The toy robot's head needs a silver crest with a grille facing forward, purely for looks. It sits over the top of a ball-shaped yellow head of 25.2 mm radius. All heights are from the ball's centre. On top is a 3.7 mm hole through the 1.6 mm wall, and just inside it, from 21 up, is free space. In front, the visor's frame ends 11.7 above centre and must stay uncovered. At the back, the hole for the head's upper screw, 5.8 mm wide, opens 16.5 above centre. The head's halves are already screwed together when the crest goes on, from above. It should not come off when a child lifts the robot by it, and should have no sharp edges or points. 100,000 a year.

Lifting by the crest asks for a large joint, so the underside copies the ball and is glued over its whole area, but for the screw hole that its rear end partly covers. That screw can't be reached afterwards. A 3.6 mm peg drops into the hole and sets the place. Silver ABS, injection moulded, matches the head's plastic and needs no paint.

It is 15 mm wide and follows the head from front to back. It stands 4.3 mm proud at the middle and 1 mm at the side edges. Its lower ends stop 15.3 mm above the centre, clear of the visor's frame.

The front and rear faces lean back by 22°. Each of the four louvres is a step with a nearly upright face and a ledge on top. The louvres therefore don't overhang. Two slanting bars frame the grille. Plain round ones would overhang the face, by up to 0.3 mm at their lower ends and 0.1 mm along their inner flanks. So the space under each bar is filled straight down to the face, and the bar stands on an upright, domed foot, 1.4 mm across, which runs into the face 0.5 mm above the crest's lower end. The crest thus draws upward off a ball-shaped core without slides. The 4.3 mm middle is thick for ABS and may sink a little.

The outer edges of the lower ends, where a lifting child's fingers press, would be sharp if left plain, at 60 to 70°. They are rounded to a radius of 0.3 mm, and the mould parts along the round's widest line, 0.3 mm above the lower end.

CAD program (CadQuery, mm):

```python
"""Crest. The origin is the centre of the head's ball, with Y up and Z forward."""

import math
import cadquery as cq

HEAD_R = 25.2
CREST_HALF, CREST_R, CREST_FRONT, CREST_BASE, CREST_LEAN = 7.5, 29.5, 21, 15.3, 22
CREST_ROUND, CREST_CORNER, CREST_TURN = 0.3, 20.1, 38  # the lower ends' outer edges: their radius, and the corners' distance from the centre and turn about Y
LOUVRES, GRILLE_FRAME = [(15.8, 4), (17.5, 3), (19.2, 2), (20.9, 1)], [(4.6, 16.9), (0.6, 23)]  # (height, half width); (across, height)


def tan(angle):
    return math.tan(math.radians(angle))


def block(front):
    """A block along X whose front and rear lean back, with rounded lower edges."""
    high = front - (32 - CREST_BASE) * tan(CREST_LEAN)
    return (
        cq.Workplane("ZY", origin=(30, 0, 0))
        .polyline([(-front, CREST_BASE), (front, CREST_BASE), (high, 32), (-high, 32)])
        .close()
        .extrude(60)
        .edges("|X and <Y")
        .fillet(CREST_ROUND)
    )


def bar(a, b, d):
    """A round bar up from a to b, filled straight down, on an upright foot with a dome: it draws upward."""
    way, r = cq.Vector(*b) - cq.Vector(*a), d / 2 + 0.1
    upright_foot = (
        cq.Workplane("XY", origin=a)
        .moveTo(0, -1.3)
        .lineTo(-r, -1.3)
        .lineTo(-r, 0)
        .threePointArc((-r * math.sqrt(0.5), r * math.sqrt(0.5)), (0, r))
        .close()
        .revolve(360, (0, 0, 0), (0, 1, 0))
    )
    return (
        cq.Workplane(cq.Plane(a, way.cross(cq.Vector(0, 1, 0)), way))  # its Y points down
        .center(0, 0.25)
        .slot2D(d + 0.5, d, 90)
        .extrude(way.Length)
        .union(upright_foot)
    )


def face(y):
    return CREST_FRONT - (y - CREST_BASE) * tan(CREST_LEAN)


foot = math.sqrt(HEAD_R ** 2 - CREST_HALF ** 2)
crest = (
    cq.Workplane("XY")
    .moveTo(-CREST_HALF, 0)
    .lineTo(-CREST_HALF, foot + 1)
    .lineTo(-1.2, CREST_R - 0.5)
    .lineTo(-1.19, CREST_R - 0.5)
    .threePointArc((0, CREST_R), (1.19, CREST_R - 0.5))
    .lineTo(CREST_HALF, foot + 1)
    .lineTo(CREST_HALF, 0)
    .close()
    .revolve(360, (0, 0, 0), (1, 0, 0))
    .intersect(block(CREST_FRONT))
)
for turn in (CREST_TURN, -CREST_TURN):  # these round the corners; they lie a little lower, so that no faces coincide
    corner = block(CREST_CORNER).rotate((0, 0, 0), (0, 1, 0), turn).translate((0, -0.02, 0))
    crest = crest.intersect(corner)

frame = bar(*[(x, y, face(y) - 0.25) for x, y in GRILLE_FRAME], 1.2)
crest = crest.union(frame).union(frame.mirror("YZ"))

for y, half in LOUVRES:
    louvre = (
        cq.Workplane("ZY", origin=(half, 0, 0))
        .polyline([(face(y) - 1, y), (face(y), y), (face(y) - 0.03, y + 1.5), (face(y) - 1.5, y + 1.5)])
        .close()
        .extrude(2 * half)
    )
    crest = crest.union(louvre)

crest = crest.cut(cq.Workplane("XY").sphere(HEAD_R + 0.03))
peg = cq.Workplane("ZX", origin=(0, HEAD_R - 2.5, 0)).circle(3.6 / 2).extrude(3.5)

result = crest.union(peg)
```
